- Rear half of a tilting camera's housing.
- Origin: where the tilt axis (x) crosses the middle of the head; y rearward, z up; mm.
- Front half: 19.4 wide, 17.4 high, corner radius 4.2, wall 1.0; it ends at y 3.4.
- Camera board inside: 14 x 12, back face at y 4.2, giving off 0.6 W. A soft thermal pad, 10 x 7 and 2.5 thick when free, lies on it and needs light pressure.
- Behind the head a fixed wall stands at y 9.9. The head tilts 25° up and 90° down in front of it, between side walls at x ±10.0.
- Light weight matters, since the motor turns it.
- Outdoors, dry, up to 40 °C.
- 100,000 a year.

A plain box deep enough for the pad would hit the wall as it tilts: a corner at y 7.6, z 8.7 swings on a radius of 11.6 mm, and there is 9.9. So the back keeps the full outline for only 0.5 mm behind the joint, then tapers to 10.4 mm high at y 7.6. Its widest sweep is then √(3.9² + 8.7²) = 9.5 mm.

The wall is 1.15 mm, which puts the inner face at y 6.45 and squeezes the pad from 2.5 to 2.25 mm. PC-ABS is light and moulds in a simple two-part tool, but conducts heat badly: if all 0.6 W crossed it under the pad alone, the wall would drop nearly 50 K. Some heat leaves through the front, so the camera's temperature has to be tested.

Two tongues, 8 mm wide, reach 1.2 mm into the front half, above and below the board, and line up the glued joint in height. Nothing lines it up sideways, and the side walls are only 0.3 mm away, so a fixture has to hold the sides of the two halves flush while the glue sets.

The model, in build123d:

```python
"""Camera back."""

import math
from build123d import *

WALL = 1.0
HEAD_HALF = 9.7
HEAD_HIGH = 17.4
HEAD_R = 4.2
HEAD_SPLIT = 3.4
HEAD_BACK = 7.6
END = Plane(origin=(0, 0, 0), x_dir=(1, 0, 0), z_dir=(0, -1, 0))  # outlines in (x, z), levels along -y


def slope(degrees):
    return math.tan(math.radians(degrees))


def outline(corners, inset=0.0):
    """The closed wire through corners with their radii, moved inward by inset."""
    if sum(a[0] * b[1] - b[0] * a[1] for a, b in zip(corners, corners[1:] + corners[:1])) < 0:
        corners = corners[::-1]
    spots, bends = [Vector(c[0], c[1]) for c in corners], []
    for k, (spot, corner) in enumerate(zip(spots, corners)):
        come, go = (spot - spots[k - 1]).normalized(), (spots[(k + 1) % len(spots)] - spot).normalized()
        turn = math.atan2(come.cross(go).Z, come.dot(go))
        spot += Vector(-come.Y - go.Y, come.X + go.X) * (inset / (1 + come.dot(go)))
        radius = max(corner[2] - inset * math.copysign(1, turn), 0.2) if len(corner) > 2 else 0
        run = radius * math.tan(abs(turn) / 2)
        bends.append((spot - come * run, radius and spot + (go - come).normalized() * radius * (1 / math.cos(turn / 2) - 1), spot + go * run))
    edges = []
    for (start, middle, end), following in zip(bends, bends[1:] + bends[:1]):
        if isinstance(middle, Vector):
            edges.append(Edge.make_three_point_arc(start, middle, end))
        if (following[0] - end).length > 1e-6:
            edges.append(Edge.make_line(end, following[0]))
    return Wire(edges)


def through(sections, on=Plane.XY):
    """The ruled solid through sections (corners, level, inset)."""
    return Solid.make_loft([outline(corners, inset).moved(on.location * Pos(0, 0, level)) for corners, level, inset in sections], ruled=True)


def stack(corners, levels, on=Plane.XY):
    """One outline, lofted through levels (level, inset)."""
    return through([(corners, level, inset) for level, inset in levels], on)


def prism(corners, start, end, draft=0.0, inset=0.0, on=Plane.XY):
    """An outline extruded from start to end, narrowing by draft."""
    if draft:
        return stack(corners, [(start, inset), (end, inset + abs(end - start) * slope(draft))], on)
    return Solid.extrude(Face(outline(corners, inset).moved(on.location * Pos(0, 0, start))), on.z_dir * (end - start))


def oblong(u0, u1, v0, v1, radius=0):
    return [(u, v, radius) if radius else (u, v) for u, v in ((u0, v0), (u1, v0), (u1, v1), (u0, v1))]


def centred(size, at=(0, 0), radius=0):
    return oblong(at[0] - size[0] / 2, at[0] + size[0] / 2, at[1] - size[1] / 2, at[1] + size[1] / 2, radius)


def block(x0, x1, y0, y1, z0, z1, draft=0.0, radius=0):
    return prism(oblong(x0, x1, y0, y1, radius), z0, z1, draft)


def cut(*shapes):
    add(list(shapes), mode=Mode.SUBTRACT)


def less(first, *others):
    return max(first.cut(*others).solids(), key=lambda solid: solid.volume)


def head_back(wall=0.0):
    full, small = centred((2 * HEAD_HALF, HEAD_HIGH), radius=HEAD_R), centred((2 * HEAD_HALF - 2, 10.4), radius=3.4)
    return through([(full, -HEAD_SPLIT + wall, wall), (full, -HEAD_SPLIT - 0.5 + 0.45 * wall, wall + 0.01), (small, -HEAD_BACK + wall, 0.8 * wall)], END)


with BuildPart() as part:
    add(head_back())
    cut(head_back(WALL + 0.15))
    for s in (1, -1):
        z0, z1 = sorted((s * (HEAD_HIGH / 2 - WALL - 0.1), s * (HEAD_HIGH / 2 - 2 * WALL - 0.2)))
        add(less(prism(oblong(-4, 4, z0, z1), 1.2 - HEAD_SPLIT, -HEAD_BACK, on=END), less(block(-9, 9, HEAD_SPLIT, 9, -9, 9), head_back(WALL / 2))))

result = part.part
```
